A robot's vacuum suction cup hangs from its holder by this connector, which also carries the air. It stays in the holder when the worn cup is unscrewed. z = 0 is the top of the washer that it clamps.

- Below: washer, bore 13 mm, 20 mm across. Steel boss with a 10.5 mm sealing bore down to z −2.6, flared above z −0.9 to 11.1 mm at its mouth, z −0.4; then M10 × 1.25 from z −2.85 to the boss's end at z −11.
- An 8 × 1.5 mm O-ring seals in that bore.
- Above: G1/4 port (ISO 228-1), 11 mm deep, in a flat seat 20 mm across with its own sealing ring. The seat may be up to 10 mm above the washer.
- Clear air bore of at least 5 mm.
- Pull 260 N; tightened to 5 N·m with a spanner, about 2.5 kN of preload.
- Under 10 g, at up to 150 °C.

Steel would weigh about 20 g, so the mass limit points to aluminium. Turned from 17 mm hexagon bar, the piece has its spanner flats already. They are 5 mm high, and the corners are turned to 19.2 mm.

The air bore is 5.5 mm. Below the hexagon, the thread's relief doubles as the O-ring's groove: 8.2 mm across and 2 mm wide, for a squeeze of 23%. A 10.2 mm step above it pushes the ring through the flare into the bore.

This neck is the weakest section, π/4 × (8.2² − 5.5²) = 29 mm², and the preload puts 86 MPa on it. The M10 thread is whole for 6.1 mm, nearly five turns, and its tip stops 0.5 mm inside the boss.

The end with the pipe thread is 10 mm long, so it cannot reach the bottom of the port before the shoulder seats.

The model, in CadQuery:

```python
"""Nipple. z = 0 is the underside of the hexagon."""

from math import ceil, cos, radians, tan
import cadquery as cq

BORE_D = 5.5
ORING_BORE = 8
GLAND_DEPTH, GLAND_W = 1.15, 2  # squeezed 23% and filled to 77%
PORT_D, PORT_ROOT_D, PORT_PITCH, PORT_ANGLE = 13.157, 11.445, 25.4 / 19, 55  # G1/4 A, ISO 228-1
PORT_ROOT_W = PORT_PITCH / 6
PORT_L, PORT_CHAMFER = 10, 1
RELIEF_D, RELIEF_W = 11.2, 0.7  # between the pipe thread and the shoulder, under the holder's sealing ring
HEX_AF, HEX_H = 17, 5
HEX_CORNER_D, HEX_CHAMFER_ANGLE = 19.2, 30
STEM_D = 10
STEM_L, STEM_CHAMFER = 10.5, 0.9  # five turns of it hold in the boss, and bear over twice as much as the neck
NECK_D = ORING_BORE + 0.2  # the floor of the thread's relief, which stretches the O-ring a little
SEAL_BORE = NECK_D + 2 * GLAND_DEPTH  # in the boss
STEP_D, STEP_H = SEAL_BORE - 0.3, 0.6  # under the hexagon: it pushes the O-ring past the lead-in of that bore
NECK_END = STEP_H + GLAND_W  # below the hexagon
BORE_CHAMFER = 0.2
SHOULDER_R = 0.2  # at the root of every turned shoulder
HEX_DROP = (HEX_CORNER_D - HEX_AF) / 2 * tan(radians(HEX_CHAMFER_ANGLE))


def port_groove():
    """One turn of the pipe thread's groove."""
    root_r, mouth_r = PORT_ROOT_D / 2, PORT_D / 2 + 0.1
    half_root = PORT_ROOT_W / 2
    half_mouth = half_root + (mouth_r - root_r) * tan(radians(PORT_ANGLE / 2))
    turn = cq.Wire.makeHelix(PORT_PITCH, PORT_PITCH, PORT_D / 2)
    return (
        cq.Workplane("XZ")
        .polyline([(root_r, -half_root), (mouth_r, -half_mouth), (mouth_r, half_mouth), (root_r, half_root)])
        .close()
        .sweep(turn, isFrenet=True)
    )


port_r, relief_r, stem_r, corner_r = PORT_D / 2, RELIEF_D / 2, STEM_D / 2, HEX_CORNER_D / 2
neck_r, step_r, relief_z, top = NECK_D / 2, STEP_D / 2, HEX_H + RELIEF_W, HEX_H + PORT_L

# Stem, chamfered corners and port, with a relief at each shoulder
contour = (
    cq.Workplane("XZ")
    .moveTo(0, -STEM_L)
    .lineTo(stem_r - STEM_CHAMFER, -STEM_L)
    .lineTo(stem_r, STEM_CHAMFER - STEM_L)
    .lineTo(stem_r, neck_r - stem_r - NECK_END)
    .lineTo(neck_r, -NECK_END)
    .lineTo(neck_r, -STEP_H - SHOULDER_R)
    .tangentArcPoint((neck_r + SHOULDER_R, -STEP_H), relative=False)
    .lineTo(step_r, -STEP_H)
    .lineTo(step_r, -SHOULDER_R)
    .tangentArcPoint((step_r + SHOULDER_R, 0), relative=False)
    .lineTo(HEX_AF / 2, 0)
    .lineTo(corner_r, HEX_DROP)
    .lineTo(corner_r, HEX_H - HEX_DROP)
    .lineTo(HEX_AF / 2, HEX_H)
    .lineTo(relief_r + SHOULDER_R, HEX_H)
    .tangentArcPoint((relief_r, HEX_H + SHOULDER_R), relative=False)
    .lineTo(relief_r, relief_z)
    .lineTo(port_r, relief_z + port_r - relief_r)
    .lineTo(port_r, top - PORT_CHAMFER)
    .lineTo(port_r - PORT_CHAMFER, top)
    .lineTo(0, top)
    .close()
    .revolve(360, (0, 0, 0), (0, 1, 0))
)

# Hexagon bar
nipple = (
    cq.Workplane("XY", origin=(0, 0, -STEM_L))
    .polygon(6, HEX_AF / cos(radians(30)))
    .extrude(STEM_L + top)
    .intersect(contour)
)

# Pipe thread
groove = port_groove().val()
grooves = [
    groove.moved(cq.Location((0, 0, relief_z + turn * PORT_PITCH)))
    for turn in range(ceil(PORT_L / PORT_PITCH))
]
nipple = cq.Workplane(obj=nipple.val().cut(*grooves).clean())

# Air passage
result = (
    nipple
    .faces(">Z").workplane().cskHole(BORE_D, BORE_D + 2 * BORE_CHAMFER, 90)
    .faces("<Z").workplane().cskHole(BORE_D, BORE_D + 2 * BORE_CHAMFER, 90)
)
```
